Please design the arm that carries one motor of a heavy-lift quadcopter. Distances run outward from the aircraft's centre, along the arm.

- Two flat plates clamp the root from above and below, out to about 95 mm. M4 bolts cross it at 44, 61 and 78 mm.
- A locating piece surrounds the root's inner end. Stay outside 25 mm, and leave room for the neighbouring arms, which stand at 88 and 92 degrees.
- The motor's axis is at 342 mm. Its foot is 50 mm across, with four M4 threads on a 30 mm circle, at 45 degrees to the arm. A 5.5 mm screw head on the axis hangs 1.8 mm below the foot and needs a key from underneath.
- A speed controller 28 mm wide lies on top, centred at 250.5 mm.

The rotor lifts with 74 N and twists with 2 N m. Crashes will break arms, so they must be cheap to replace. Quantity: 4,000 a year.

A flat arm needs no mould and lies directly in the clamp, so I rout it from 10 mm carbon laminate. It is 28 mm wide, like the controller it carries.

The worst section is at the 78 mm bolt: 74 N x 264 mm = 19.5 N m on 23.7 x 10 mm, which gives 49 MPa, a small part of the sheet's strength. Stiffness decides the material. At 55 GPa the end rises about 3 mm at full thrust. Phenolic sheet, at 7 GPa, would cost several times less but let it rise about 23 mm. So the sheet to order is 10 mm carbon laminate with 55 GPa along the arm. Its fibres run lengthwise and crosswise, and each arm is routed in line with them, as the sheet is far softer on the diagonal.

The root narrows to 12 mm at its end, 27 mm from the centre, so that it can be located by its flared sides. At the motor the arm widens to 42 mm round the four 4.3 mm screw holes, then runs to a rounded point. A 12 mm hole on the axis clears the shaft's screw and lets a key reach it.

The part in CadQuery (millimetres):

```python
"""Arm, routed from 10 mm carbon laminate with 55 GPa along x."""

import math
import cadquery as cq

ARM_T = 10
ARM_W = 28
MOTOR_R = 342
ARM_ROOT = [(27, 6, 3), (41, ARM_W / 2, 10)]  # tongue that sits in the locating piece
ARM_TIP = [(MOTOR_R - 38, ARM_W / 2, 50), (MOTOR_R - 13, 21, 15), (MOTOR_R + 16, 21, 10), (MOTOR_R + 52, 0, 5)]
ARM_BOLTS = (44, 61, 78)
SHAFT_RELIEF_D = 12
M4_HOLE = 4.3
MOTOR_PCD = 30


def rounded(corners, thickness):
    """A polygonal plate through (x, y, corner radius)."""
    plate = cq.Workplane("XY").polyline([c[:2] for c in corners]).close().extrude(thickness)
    for x, y, radius in corners:
        if radius:
            plate = plate.edges(cq.selectors.NearestToPointSelector((x, y, thickness / 2))).fillet(radius)
    return plate


def across_x(half):
    return half + [(x, -y, r) for x, y, r in reversed(half) if y]


def polar(radius, angle, side=0):
    """The point at a radius along a direction, and to its left."""
    c, s = math.cos(math.radians(angle)), math.sin(math.radians(angle))
    return radius * c - side * s, radius * s + side * c


MOTOR_SCREWS = [polar(MOTOR_PCD / 2, a) for a in (45, 135, 225, 315)]

arm = (
    rounded(across_x(ARM_ROOT + ARM_TIP), ARM_T)
    .faces(">Z")
    .workplane(origin=(0, 0, 0))
    .pushPoints([(r, 0) for r in ARM_BOLTS] + [(MOTOR_R + x, y) for x, y in MOTOR_SCREWS])
    .hole(M4_HOLE)
    .faces(">Z")
    .workplane(origin=(MOTOR_R, 0, 0))
    .hole(SHAFT_RELIEF_D)
)

result = arm
```
